Separating 7 bar air from oil, sludge or dirty water, this diaphragm of an air-operated pump moves 12 mm each way from the middle, or 15 mm on an overrun, about 190 times a minute. Measured as radii from the shaft's axis, two covers clamp it to 2.5 mm from 90 to 115 mm, with bead grooves 0.75 mm deep at 94.5 mm and eight M8 bolts at 104 mm, while two plates with a 10 mm hub clamp it to 2.5 mm out to 24 mm, with grooves of the same depth at 14.5 mm, then stand 3 mm apart, the liquid-side one curving away from 45 mm. It encloses a formed nylon cloth ply, 0.5 mm thick, from 10.5 to 98 mm, which carries the tension; the pumps take 10,000 a year.

The wall has to seal against oil and flex at every stroke, while the cloth inside takes the tension. It is nitrile rubber, compression moulded round the ply, 3 mm thick with 1.25 mm of rubber on each side of the cloth.

Between the plates and the covers the wall forms a ring-shaped fold 13 mm high. Along the fold it measures about 54 mm, and at 15 mm of travel the straight distance is √(45² + 15²) = 47 mm, so the diaphragm never comes taut. The fold bulges toward the liquid, the way the air pushes it.

A round 5 mm bead at the rim and another at the centre seal and key the clamped parts. The grooves leave 2.5 + 2 × 0.75 = 4 mm for them, a squeeze of 20%.

The bore is 21 mm, 0.5 mm clear of the hub all round, and the rim has eight 9 mm bolt holes.

The part in CadQuery (millimetres):

```python
"""Diaphragm."""

from math import atan, cos, radians, sin
import cadquery as cq

RIM_R = 115
BOLT_R = 104
BOLT_HOLE = 9
BOLT_ANGLES = [22.5 + 45 * k for k in range(8)]
BOLTS = [(BOLT_R * cos(radians(a)), BOLT_R * sin(radians(a))) for a in BOLT_ANGLES]
RUBBER_T = 3
CLAMP_R = 90
BEAD_R = 94.5
BEAD_D = 5
ROLL_H = 13
DISC_R = 50
HUB_R = 10
EDGE_R = 5
BLEND_R = 8
HUB_BEAD_R = 14.5
PLY_T = 0.5
PLY_SPAN = (HUB_R + 0.5, 98)
ROLL = (DISC_R - EDGE_R, CLAMP_R)


def convolution(x):
    """Points of three tangent arcs that bulge toward +x, at x from the middle of the diaphragm's wall."""
    r0, r1 = ROLL
    turn = 2 * atan(2 * ROLL_H / (r1 - r0))
    rise, run = BLEND_R - (BLEND_R - x) * cos(turn), (BLEND_R - x) * sin(turn)
    return [
        (x, r0),
        (rise, r0 + run),
        (ROLL_H + x, (r0 + r1) / 2),
        (rise, r1 - run),
        (x, r1),
    ]


def membrane(thickness, inner, outer):
    """A convoluted disc, between two radii."""
    t = thickness / 2
    section = cq.Workplane("XY").moveTo(t, inner)
    for points, edge in (
        (convolution(t), (t, outer)),
        (convolution(-t)[::-1], (-t, inner)),
    ):
        start, blend0, crown, blend1, end = points
        section = (
            section.lineTo(*start)
            .tangentArcPoint(blend0, relative=False)
            .threePointArc(crown, blend1)
            .tangentArcPoint(end, relative=False)
            .lineTo(*edge)
        )
        if edge[0] > 0:
            section = section.lineTo(-t, outer)
    return section.close().revolve(360, (0, 0, 0), (1, 0, 0))


def make_diaphragm():
    """At mid-stroke. The covers clamp its rim, its middle goes with the plates, and the convolution between them rolls."""
    beads = (
        cq.Workplane("XY")
        .pushPoints([(0, BEAD_R), (0, HUB_BEAD_R)])
        .circle(BEAD_D / 2)
        .revolve(360, (0, 0, 0), (1, 0, 0))
    )
    holes = (
        cq.Workplane("YZ")
        .pushPoints(BOLTS)
        .circle(BOLT_HOLE / 2)
        .extrude(RUBBER_T, both=True)
    )
    return (
        membrane(RUBBER_T, PLY_SPAN[0], RIM_R - 1)
        .union(beads)
        .cut(membrane(PLY_T, *PLY_SPAN))
        .cut(holes)
    )


result = make_diaphragm()
```
